Concrete slides down the two sloping walls of a steel hopper and is dragged past them by a spiked roller. The walls are structural and must not wear, so each needs a replaceable skin.

- Wall's inner face, in mm from the roller's axis (across, up): (105, -186), (190, -50), (190, 150), (575, 1750). Inside bend radius 15 mm, sheet 6 mm.
- The hopper is 1,800 mm wide between its end walls.
- The spikes turn on a 290 mm circle, and 32 mm stones must pass them.
- A cleaning opening of 500 x 300 mm is centred 590 mm up the upper slope and, on both walls, 450 mm to the right of the middle, seen from inside the hopper.
- No grout may creep behind the skin.
- It must come out without harm to the wall.
- 24 a year.

The bare wall is about 42 mm from the spikes at its closest. A 4 mm skin leaves 38 mm, enough for a 32 mm stone; a 10 mm one would not leave a usable margin. So I choose thin but hard: wear steel of 450 HB, laser cut and folded twice.

The inside bend radius is 16 mm, four times the thickness, which this hard sheet needs. It also lets the skin clear the wall's own bends.

It covers the lower lip, the throat and 1,590 mm of the slope. It is 1,796 mm wide, and the 2 mm gaps at the ends are filled by a sealing weld. The cut-out for the cleaning opening is 8 mm larger all round, for the same weld.

Thirty-five holes of 20 mm take plug welds, so the middle can't drum or lift. When the skin is worn, the welds are cut and the wall stays.

The part in build123d (millimetres):

```python
"""Liner. Wear plate from the outlet up the slope. It is plug welded and sealed all round, and is cut out when worn."""

from collections import namedtuple
from build123d import *

Flat = namedtuple("Flat", "w h")
HOPPER_W = 1800
HOPPER_PROFILE = [(105, -186), (190, -50), (190, 150), (575, 1750), (575, 2140)]
WALL_T = 6
HATCH_AT = (-450, 590)
HATCH_OPENING = Flat(500, 300)
LINER_T, LINER_BEND, LINER_TOP, PLUG_WELD_D = 4, 16, 1590, 20
PLUG_WELD_X, PLUG_WELD_AT = (340, 0, 5, 1), (100, 360, 820, 1050, 1300, 1500)
X = Vector(1, 0, 0)
Z = Vector(0, 0, 1)
ON_BASE = (Align.CENTER, Align.CENTER, Align.MIN)


def at(x=0, y=0, z=0, up=Z, right=None):
    """A frame with its z axis along up; where that is level, its y axis points to the roof."""
    if right is None:
        right = X if abs(up.normalized().Z) > 0.999 else Z.cross(up)
    return Plane((x, y, z), x_dir=right, z_dir=up).location


def grid(step_x, step_y, count_x=2, count_y=2):
    return [((i - (count_x - 1) / 2) * step_x, (j - (count_y - 1) / 2) * step_y) for i in range(count_x) for j in range(count_y)]


def spots(points, z=0, up=Z):
    return [at(x, y, z, up) for x, y in points]


def within(frames, *inner):
    """Each of the inner places in each of the frames."""
    return [frame * place for frame in frames for place in inner]


def rounded(w, h, radius):
    with BuildSketch() as sketch:
        RectangleRounded(w, h, radius) if radius else Rectangle(w, h)
    return sketch.sketch


def folded(points, t, radius):
    """Section of a folded sheet: one face runs through the points, and the metal lies to their right."""
    face = [Vector(*p) for p in points]
    normals = [(b - a).normalized().cross(Z) for a, b in zip(face, face[1:])]
    pairs = list(zip(normals[:1] + normals, normals + normals[-1:]))
    back = [p + (a + b) * (t / (1 + a.dot(b))) for p, (a, b) in zip(face, pairs)]
    with BuildSketch() as sketch:
        Polygon(*[(p.X, p.Y) for p in face + back[::-1]], align=None)
        for near, far, (a, b) in list(zip(face, back, pairs))[1:-1]:
            inner, outer = (near, far) if a.cross(b).Z > 0 else (far, near)
            fillet(sketch.vertices().sort_by_distance(inner)[0], radius)
            fillet(sketch.vertices().sort_by_distance(outer)[0], radius + t)
    return sketch.sketch


def bosses(frames, d, height, mode=Mode.ADD):
    with Locations(*frames):
        Cylinder(d / 2, height, align=ON_BASE, mode=mode)


def holes(frames, d, depth):
    """Holes along the z axis of each frame."""
    bosses(frames, d, depth, Mode.SUBTRACT)


def wall_face(leg):
    """The outside of that leg of the rear wall: y runs up it from its lower end, z points out."""
    low, high = (Vector(0, *point) for point in HOPPER_PROFILE[leg:leg + 2])
    out = (high - low).normalized().cross(X)
    return at(*(low + out * WALL_T), out, -X)


THROAT = wall_face(1)
SLOPE = wall_face(2)

top = (SLOPE * Pos(0, LINER_TOP, -WALL_T)).position
with BuildPart() as part:
    extrude(Plane.YZ * folded([(top.Y, top.Z), *HOPPER_PROFILE[2::-1]], LINER_T, LINER_BEND), HOPPER_W / 2 - 2, both=True)
    inside = SLOPE * Pos(0, 0, -WALL_T)
    extrude(inside * Pos(*HATCH_AT) * rounded(HATCH_OPENING.w + 16, HATCH_OPENING.h + 16, 38), -LINER_T, mode=Mode.SUBTRACT)
    rows = [inside * Pos(0, up) for up in PLUG_WELD_AT] + [THROAT * Pos(0, PLUG_WELD_AT[0], -WALL_T)]
    holes(within(rows, *spots(grid(*PLUG_WELD_X), up=-Z)), PLUG_WELD_D, LINER_T)

result = part.part
```
